In a self-winding clock, a short link chain pulled by a spring has to turn a right angle on its way to the winding wheel. It does so over this pulley.

- The chain has welded links, 1.8 mm across. The centre lines of both straight runs pass 3 mm from the pulley's axis.
- Chain tension is 69 N at most. The chain moves 1 mm for each degree of room temperature, 15 mm in all, back and forth.
- The axle is a fixed steel pin of 2 mm, held at both ends in a fork with a gap of 3.6 mm.
- An opening 11 mm long and 4 mm wide in the plate behind leaves room for the pulley's edge.
- Dry indoor air, no servicing for years.
- One per clock, 400 a year.

With the chain turning 90°, the pin carries 69 × √2 = 98 N. Spread over 2 × 3.2 mm, that is about 15 N/mm², which brass on steel takes easily at a few millimetres a day. So the pulley is turned from C360 brass and runs straight on the pin, in a reamed bore of 2.04 mm.

The chain's line must lie 3 mm from the axis, so the groove's floor is 6 − 1.8 = 4.2 mm in diameter. That leaves 1.08 mm of brass round the bore. The groove is 2.2 mm wide, which gives the links 0.2 mm a side.

Flanges of 7.2 mm stand 1.5 mm above the floor, most of the chain's thickness, which helps to keep it in the groove when it goes slack. They are 0.5 mm thick, which makes the pulley 3.2 mm wide and leaves it 0.2 mm a side in the fork. It is tumbled and gilt.

The part in CadQuery (millimetres):

```python
"""Pulley."""

import cadquery as cq

PLAY = 0.04
CHAIN_D = 1.8
PULLEY_R = 3
PULLEY_T = 3.2
CHAIN_GROOVE = 2.2

flange = (PULLEY_T - CHAIN_GROOVE) / 2

result = (
    cq.Workplane("XY")
    .circle((2 * PULLEY_R + 1.2) / 2)
    .extrude(flange)
    .faces(">Z")
    .workplane()
    .circle((2 * PULLEY_R - CHAIN_D) / 2)
    .extrude(CHAIN_GROOVE)
    .faces(">Z")
    .workplane()
    .circle((2 * PULLEY_R + 1.2) / 2)
    .extrude(flange)
    .faces(">Z")
    .workplane()
    .hole(2 + PLAY)
)
```
